Warm air leaves a control cabinet through an opening in its roof and goes up into a cooler. Two equal parts, set face to face, make the duct between them; this is one of the two.

- Datum: the middle of the roof opening, on the roof's upper face.
- Opening: 296 × 86 mm, corner radius 2 mm. The duct must not narrow it.
- The two parts meet on the opening's long centre line.
- The cooler's underside is 54.5 mm above the roof. It carries a foam seal, 5 mm thick as fitted, 312 × 102 mm outside and 284 × 74 mm inside, on which the duct's edge must lie.
- No shop air, oil mist or water from the roof may get in at the foot.
- The cooler's weight rests elsewhere.
- 300 a year.

Each part is a U, 300 mm wide and 45 mm deep, laser cut from 2 mm DC01 and folded twice. Two of them make a duct of 300 × 90 mm outside and 296 × 86 mm inside, so its walls stand flush with the edge of the roof opening and take nothing from the air's way. A closed box folded from one strip would end up wrapped round the press tool; an open U comes off freely.

The height is 54.5 − 5 = 49.5 mm, which leaves just the seal's thickness under the cooler. The 2 mm edge meets the foam 6 mm inside its outer border, so it stays on the seal if the cooler is set down a few millimetres off.

The foot is welded to the roof, which closes it against mist and standing water. The halves butt together at the middle of the short sides, where their joints have to be sealed. It is powder coated with the body.

The part in build123d (millimetres):

```python
"""Air collar."""

import math
from build123d import *

HEIGHT = 1300
SHEET = 2
CASE_SHEET = 1.5
COOLER_Z = 1353
COLLAR_SIZE = (300, 90)
COLLAR_SEAL = 5
MIDDLE = [(0, 0)]


def across(along, at):
    return {"x": Plane.YZ.offset(at), "y": Plane.XZ.offset(-at), "z": Plane.XY.offset(at)}[along]


def pull(sketch, span, along, mode, at=MIDDLE):
    """Extrudes the sketch over the span, and patterns it at the given places."""
    plane = across(along, 0)
    feature = extrude(sketch.sketch, amount=span[1] - span[0], dir=[float(along == a) for a in "xyz"], mode=Mode.PRIVATE)
    with Locations(*[plane.from_local_coords(tuple(p)) for p in at]):
        add(feature, mode=mode)


def prism(points, span, along="z", mode=Mode.ADD, radii=()):
    """An extruded outline; radii round its corners, one for each point."""
    with BuildSketch(across(along, span[0])) as sketch:
        with BuildLine():
            Polyline(*points, close=True)
        make_face()
        for r in set(radii) - {0}:
            corners = [p for p, radius in zip(points, radii) if radius == r]
            fillet([v for v in sketch.vertices() if any(math.dist((v.X, v.Y), p) < 1e-4 for p in corners)], r)
    pull(sketch, span, along, mode)


def folded(points, t, span, along, side=1, r=None):
    """Bent sheet: one face follows the points, and the metal lies to their left (side -1: right). Inside radius r, or t."""
    r, face = r or t, [Vector(*p) for p in points]
    ways = [(b - a).normalized() for a, b in zip(face, face[1:])]
    normals = [Vector(-w.Y, w.X) * side for w in ways]
    mitres = [normals[0], *((a + b) / (1 + a.dot(b)) for a, b in zip(normals, normals[1:])), normals[-1]]
    other = [p + m * t for p, m in zip(face, mitres)]
    outside = [a.cross(b).Z * side > 0 for a, b in zip(ways, ways[1:])]
    radii = [0, *(r + t * o for o in outside), 0, 0, *(r + t * (not o) for o in outside[::-1]), 0]
    prism([(p.X, p.Y) for p in face + other[::-1]], span, along, radii=radii)


def channel(w, back, tips, t, span, along):
    """A U of sheet, w wide outside, with the outside of its back and its tips at the given heights."""
    folded([(-w / 2, tips), (-w / 2, back), (w / 2, back), (w / 2, tips)], t, span, along, 1 if tips > back else -1)


COLLAR_H = COOLER_Z + CASE_SHEET - COLLAR_SEAL - HEIGHT

a, b = COLLAR_SIZE[0] / 2, COLLAR_SIZE[1] / 2
with BuildPart() as half:
    channel(2 * a, b, 0, SHEET, (0, COLLAR_H), "z")

result = half.part
```
